- Closes the back of a small carrier vehicle's welded box body and ties its two sides together. 200 a year, indoors.
- Datum: floor level on the centre line.
- Side walls: inner faces 406 apart. Their top flanges leave 366 free between them. Floor plate underside at 30; roof sheets lie at 338.5.
- Service hatch: 310 x 220, centred at height 205. M4 screws at x 0 and ±146, 101 above and below its centre. The opening should be as large as these allow.
- Tail housing behind: M5 screws at x ±160, heights 60 and 75. It passes on bumper pushes of up to 380 N.
- Two corner bumpers on the tail: nuts at x ±163 and ±191, height 39, stand forward into this wall. Each bumper's lead passes through between its nuts, at x ±177.
- A caster arm 72 wide passes through at the middle. Below it the caster's wheel swings forward through the wall when the vehicle backs, up to 34 either side of the centre line. The arm must stop against the wall when its top has risen to 80, with up to 350 N upward.
- One cable in a sleeve for a 7 mm hole, height 46, 57 to the left.

The wall has to be mostly opening and still hold the body square. I laser-cut it from 2 mm DC01 and fold the top forward into a 32 mm beam, 366 long, so it fits between the side flanges and carries the roof's rear edge. It is welded in and coated with the chassis.

The hatch opening is 274 x 184, which leaves an 18 mm lap all round for six clinch nuts. Those and the tail's four M5 nuts are pressed in, since nobody can hold a loose nut behind a closed box.

The arm's notch is 84 wide, 6 clear on each side, and its top edge at 80 is the stop itself. A band 33 mm high remains between notch and hatch opening to take the 350 N. Two slots, 42 x 12, clear the corner bumpers' nuts and leads, so the tail can lie flat on the wall.

The model, in build123d:

```python
"""Rear wall. z = 0 is floor level and y = 0 the wall's rear face; +y points forward, so the vehicle's left is -x."""

from build123d import *

SIDES = (1, -1)  # right, left
LOW = (Align.CENTER, Align.CENTER, Align.MIN)
CLINCH = {3: (4.2, 6.3, 1.5), 4: (5.4, 7.9, 2), 5: (6.4, 8.7, 2), 6: (8.7, 11, 4)}  # hole, body, high
SMALL_GROMMET = (7, 4)
WIDTH = 410
SKIRT = 30
ROOF = 340
SKIN = 1.5
WALL = 2
BEND_R = 2
HALF = WIDTH / 2
INNER = WIDTH / 2 - WALL
LEDGE = ROOF - SKIN
FLANGE = 22
REAR_BEAM = 32
HATCH, HATCH_Z, HATCH_LAP = (310, 220), 205, 18
HATCH_HOLES = [(x * (HATCH[0] - HATCH_LAP) / 2, z * (HATCH[1] - HATCH_LAP) / 2) for x in (-1, 0, 1) for z in SIDES]
TAIL_SCREWS, TAIL_LEAD = [(side * 160, z) for side in SIDES for z in (60, 75)], (57, 46)
BUMPER_Z = 39
SHORT_X = 177
SHORT_WINDOW = (42, 12)
ARM_NOTCH = (84, 80)


def folded(points, thick, radius=BEND_R):
    """The section of a bent sheet, from the corners of its middle line and the inside radius."""
    with BuildSketch() as section:
        with BuildLine():
            FilletPolyline(*points, radius=radius + thick / 2)
        trace(line_width=thick)
    return section.sketch


def circles(points, d):
    """A sketch of like holes."""
    with BuildSketch() as holes:
        with Locations(*points):
            Circle(d / 2)
    return holes.sketch


def end_wall(bottom, beam):
    """A cross wall at y = 0 whose top folds toward +y as a beam between the side walls' flanges."""
    shoulder = LEDGE - WALL - BEND_R - 2
    with BuildPart() as wall:
        extrude(Plane.YZ * folded([(WALL / 2, shoulder), (WALL / 2, LEDGE - WALL / 2), (beam, LEDGE - WALL / 2)], WALL), HALF - FLANGE, both=True)
        with Locations((0, WALL / 2, bottom)):
            Box(2 * INNER, WALL, shoulder - bottom, align=LOW)
    return wall.part


def ear_holes(at, pitch):
    return [(at[0] + side * pitch / 2, at[1]) for side in SIDES]


with BuildPart() as wall:
    add(end_wall(SKIRT, REAR_BEAM))
    with BuildSketch(Plane.XZ):
        with Locations((0, HATCH_Z)):
            RectangleRounded(HATCH[0] - 2 * HATCH_LAP, HATCH[1] - 2 * HATCH_LAP, 10)
            add(circles(HATCH_HOLES, CLINCH[4][0]))
        RectangleRounded(ARM_NOTCH[0], 2 * ARM_NOTCH[1], 4)
        add(circles(TAIL_SCREWS, CLINCH[5][0]))
        add(circles([(-TAIL_LEAD[0], TAIL_LEAD[1])], SMALL_GROMMET[0]))
        with Locations(*ear_holes((0, BUMPER_Z), 2 * SHORT_X)):
            SlotOverall(*SHORT_WINDOW)
    extrude(amount=-WALL, mode=Mode.SUBTRACT)

result = wall.part
```
